A robot's foot rolls and pitches about one point. This part joins the two axes. Take that point as datum, x forward, y left, z up.

- Roll: a shoulder screw on the x axis, M12 with 14 mm of thread, seats at x = 8.5. The shin's lug begins at x = 9.1.
- Pitch: shoulder screws on the y axis, M6 with 9 mm of thread, seat at y = ±27. The foot's lugs begin at ±27.6.
- Roll rod: its ball centre lies at x = 13.5, z = -6, and at y = -20.5 on the left leg or +20.5 on the right. The ball is 7 mm wide and takes an M4 screw from the front.

Peak load is about 6 kN vertically through the pitch screws, with roll torque of 39 N m when level and up to 62 N m at one end of the roll. We need 2,000 a year, for dry indoor use.

Five threads in three directions, close together under shock load, call for a solid block. I mill it from 42CrMo4, 54 mm wide, 22 mm high and 15.5 mm deep.

The rod attaches on opposite sides in the two legs. I put a tapped M4 boss on both sides, so one part serves either leg. The bosses rise 1.5 mm to x = 10, which places the 7 mm wide ball's centre at 13.5.

The M12 thread runs right through, giving its screw the full 14 mm. It leaves 2 mm of steel above and 8 mm below. Each pitch screw carries 3 kN, and the roll torque adds up to 62 / 0.062 = 1 kN at one of them. At 31 mm from the middle, 4 kN bends the cross with 124 N m, or about 230 MPa in what remains.

The tightest spot is where the M4 and M6 threads pass each other: 6 - 3 - 2 = 1 mm. Drilling positions must be held there.

The part in CadQuery (millimetres):

```python
"""Ankle cross. Roll pivot in front, pitch pivots at the sides, and an ear each side for the roll rod of either leg."""

import cadquery as cq

BACK = -7
CROSS_FRONT, CROSS_SIDE = 8.5, 27
BOTTOM, TOP = -14, 8
EAR = 1.5
ROLL_THREAD, ROD_THREAD = 12, 4
PITCH_THREAD, PITCH_REACH, PITCH = 6, 9, 1

ears = [(s * 20.5, -6) for s in (-1, 1)]

part = (
    cq.Workplane("YZ", origin=(BACK, 0, (BOTTOM + TOP) / 2))
    .rect(2 * CROSS_SIDE, TOP - BOTTOM)
    .extrude(CROSS_FRONT - BACK)
    .edges("|X").edges("<Z").fillet(4)
    .edges("|X").edges(">Z").fillet(2)
)
part = part.union(
    cq.Workplane("YZ", origin=(CROSS_FRONT, 0, 0)).pushPoints(ears).circle(3.5).extrude(EAR)
)

# Tapped blind holes for the pitch pivots, with the core drilled deeper than the thread
r, depth = PITCH_THREAD / 2, PITCH_REACH + 2
core, end = r - PITCH / 2, depth + 2 * PITCH
side = (
    cq.Workplane("XY")
    .polyline([
        (0, CROSS_SIDE),
        (r, CROSS_SIDE),
        (r, CROSS_SIDE - depth),
        (core, CROSS_SIDE - depth),
        (core, CROSS_SIDE - end),
        (0, CROSS_SIDE - end - 0.6 * core),
    ])
    .close()
    .revolve(360, (0, 0), (0, 1))
)

result = (
    part.cut(side)
    .cut(side.mirror("XZ"))
    .copyWorkplane(cq.Workplane("YZ", origin=(CROSS_FRONT, 0, 0)))
    .pushPoints([(0, 0)])
    .hole(ROLL_THREAD)
    .copyWorkplane(cq.Workplane("YZ", origin=(CROSS_FRONT + EAR, 0, 0)))
    .pushPoints(ears)
    .hole(ROD_THREAD)
)
```
